The pilot's camera on our small quadcopter sits between two side supports. This is the left one, 300 a year.

From the centre of the deck's upper face, nose toward −y and left toward +x, in mm: the camera is 19 wide, centred on x = 0, and weighs 8 g. Its side has two M2 threads, one on the tilt axis at y = −36.5, 12.5 up, the other 6 above it when the camera is level. It must tilt from level to 45° up, stop at both ends, and hold its setting by friction.

Use our stock shoulder screws, shoulder 3 × 4, head 5. A silicone washer 2 thick goes under the head on the axis and works best squeezed by a fifth.

Support comes from a standoff, 5 across, at (14, −45), of which the lowest 22 is free, and from a slot 8.1 × 2.5 through the 3 mm deck at (10.7, −36), long side along y. Camera and supports go in together from above.

The washer sets the thickness. Squeezed from 2 to 1.6 mm under a 4 mm shoulder, it leaves 2.4 mm for the cheek. It then presses with roughly 9 N, ample for an 8 g camera.

The cheek is a flat plate, 20 × 22 mm, against the camera's side. It has a 3.2 mm hole on the tilt axis and an arc slot of 6 mm radius above it. The second screw's shoulder runs in the slot, whose ends allow for the 0.2 mm play and stop the camera at 0 and 45°.

A sleeve, 8 mm across, slides down the standoff. Three lands grip it 0.06 mm tight, and a 0.8 mm slit lets the sleeve spring open, so it goes on by hand. An 8 × 2.4 mm tab drops into the deck slot and stops the cheek from turning about the standoff.

Cheek and sleeve end flush at the top. The piece is therefore printed in PETG head down on that face, without supports.

The model, in build123d:

```python
"""Camera support left. A cheek with a sleeve on the standoff and a tab in the deck; origin on the deck's centre."""

import math
from build123d import *

MOTOR_Y = 45
POST_X = 14  # the standoffs stand in line with the motors
BELLY = 2  # the craft stands on its M2 screw heads
BOTTOM_T = 3
DECK = BELLY + BOTTOM_T
POST_D = 5
POST_L = 30
EYE_D = 8
EYE_H = 8  # the eye of a propeller duct takes the top of the standoff, above the sleeve
EYE_BORE, FLUTE_D, FLUTE_OUT, LEAD_IN = POST_D - 0.06, 4, 0.65, 0.3  # three lands between the flutes of an eye or sleeve grip the standoff
SLIT, SLIT_ANGLE = 0.8, 35  # a sleeve springs open at its slit, and goes on with about 15 N
SLEEVE_H = POST_L - EYE_H
CAM_W = 19
CAM_Y = -36.5
CAM_Z = 17.5
CAM_RANGE = (0, 45)
CAM_ARC = 6
CHEEK_T, CHEEK_FRONT, CHEEK_BACK, CHEEK_FOOT = 2.4, -49, -29, 4
TAB, TAB_Y = (CHEEK_T, 8, 2.4), -36
CHEEK_X = (CAM_W + CHEEK_T) / 2
SHOULDER_D = 3
SHOULDER_HOLE = 3.2
UP = (Align.CENTER, Align.CENTER, Align.MIN)
DOWN = (Align.CENTER, Align.CENTER, Align.MAX)
OUT = (Align.MIN, Align.CENTER)


def fluted_hole():
    """A hole with three lands, one of them toward +x."""
    with BuildSketch() as hole:
        Circle(EYE_BORE / 2)
        with PolarLocations(FLUTE_OUT, 3, 60):
            Circle(FLUTE_D / 2)
    return hole.sketch


def sleeve_bore(high):
    """What is taken out of a sleeve that is pushed down a standoff: the fluted hole, its slit and its lead-in."""
    with BuildPart() as bore:
        with BuildSketch():
            add(fluted_hole())
            with Locations(Rot(Z=SLIT_ANGLE)):
                Rectangle(EYE_D / 2 + SLIT, SLIT, align=OUT)
        extrude(amount=high)
        Cone(POST_D / 2 + LEAD_IN, POST_D / 2 - LEAD_IN, 4 * LEAD_IN, align=UP)
    return bore.part


inner, pivot = CAM_W / 2, (CAM_Y, CAM_Z - DECK)
play = math.degrees((SHOULDER_HOLE - SHOULDER_D) / 2 / CAM_ARC)  # of the stop screw in the slot
with BuildPart() as cheek:
    with BuildSketch(Plane.YZ.offset(inner)) as side:
        Polygon((CHEEK_FRONT, 0), (CHEEK_BACK, 0), (CHEEK_BACK, SLEEVE_H), (CHEEK_FRONT, SLEEVE_H), align=None)
        with Locations(pivot):
            Circle(SHOULDER_HOLE / 2, mode=Mode.SUBTRACT)
        with BuildLine(mode=Mode.PRIVATE) as swing:
            CenterArc(pivot, CAM_ARC, 90 - CAM_RANGE[1] + play, CAM_RANGE[1] - CAM_RANGE[0] - 2 * play)
        SlotArc(swing.edge(), SHOULDER_HOLE, mode=Mode.SUBTRACT)  # its ends limit the tilt
    extrude(amount=CHEEK_T)
    with BuildSketch():
        with Locations((CHEEK_X, TAB_Y)):
            SlotOverall(TAB[1], TAB[0], rotation=90)
    extrude(amount=-TAB[2])
    with BuildSketch(Plane.XY.offset(CHEEK_FOOT)):
        with Locations((POST_X, -MOTOR_Y)):
            Circle(EYE_D / 2)
            Rectangle(POST_X - inner, EYE_D, align=(Align.MAX, Align.CENTER))
    extrude(amount=SLEEVE_H - CHEEK_FOOT)
    with Locations((POST_X, -MOTOR_Y, CHEEK_FOOT)):
        add(sleeve_bore(SLEEVE_H - CHEEK_FOOT), rotation=(0, 0, 45), mode=Mode.SUBTRACT)
        Cylinder(POST_D / 2 + LEAD_IN, CHEEK_FOOT, align=DOWN, mode=Mode.SUBTRACT)

result = cheek.part
```
